Pin for a small driven door; 8,000 a year. It joins a steel ear on the door to an aluminium block on the frame.

Measured from the ear's outer face, it passes 4 mm of ear, the 1 mm flange of a plain polymer bush, and the 14 mm high block. Ear and bush have 6 mm bores; the block's own bore is 8 mm, and the bush ends 2 mm short of its far face. The ear is at one end only, so the pin is loaded as a short cantilever.

The door swings through 100° many times a day. Ear and bush may turn on the pin, and need a little end play. Half of the pins are fitted pointing down and half pointing up, and none may work loose. A technician must be able to take the door off without pressing or drilling.

The radial load is 195 N in use. It can reach 1.5 kN when somebody pushes the open door against its stop. The air is indoor, with the odd spilt drink.

A pin that points up in half its places can't rely on gravity, so it has a head at one end and a groove for a spring clip at the other. The head is 10 mm across and 1.5 mm thick. The groove, 5 mm in diameter and 0.75 mm wide, starts 19.7 mm below it: 19 mm of stack and 0.7 mm of end play.

The shank is 5.95 mm, which turns freely in the 6 mm bores. A 0.5 mm chamfer leads it in.

At 1.5 kN the shear is 1,500 / 27.8 = 54 MPa. Bending is worse. From the ear's middle to the block is up to 3.7 mm, with the end play and the bush's unbacked flange, and the moment still grows inside until the bush has taken up the load. With a pressure that changes evenly along the 12 mm of bush in the block, it peaks about 2.5 mm in, where the lever comes to 4.85 mm. 1,500 × 4.85 / 20.7 gives 351 MPa, against a yield of about 240 MPa for annealed 303. So annealed bar is 111 MPa short, and the pin would take a lasting bend at 1.5 kN. Before it is made, the material must be changed to cold-drawn 303 bar with a yield of at least 400 MPa.

That steel is also chosen for the lathe. It cuts freely from bar and needs no plating, which would eat into the fit.

CAD program (FreeCAD, mm):

```python
"""Hinge pin."""

import FreeCAD as App
import Part
from FreeCAD import Vector

BRACKET_T = 4
RUNNING_PLAY = 0.05
BUSH_FLANGE = 1
PIN_D = 6
BLOCK_H = 14
PIN_PLAY = 0.7
PIN_GRIP = BRACKET_T + BUSH_FLANGE + BLOCK_H + PIN_PLAY
CLIP_D = 5
CLIP_GROOVE = 0.75


def ring(outside, bore, length):
    part = Part.makeCylinder(outside / 2, length)
    return part.cut(Part.makeCylinder(bore / 2, length))


PIN_HEAD = (10, 1.5)
PIN_L = PIN_GRIP + 3

pin = Part.makeCylinder(PIN_HEAD[0] / 2, PIN_HEAD[1])
shank = Part.makeCylinder((PIN_D - RUNNING_PLAY) / 2, PIN_L, Vector(0, 0, -PIN_L))
pin = pin.fuse(shank).removeSplitter()
pin = pin.makeChamfer(0.5, [e for e in pin.Edges if abs(e.CenterOfMass.z + PIN_L) < 0.001])
groove = ring(2 * PIN_D, CLIP_D, CLIP_GROOVE)
pin = pin.cut(groove.translated(Vector(0, 0, -PIN_GRIP - CLIP_GROOVE)))

result = pin
Part.show(result)
```
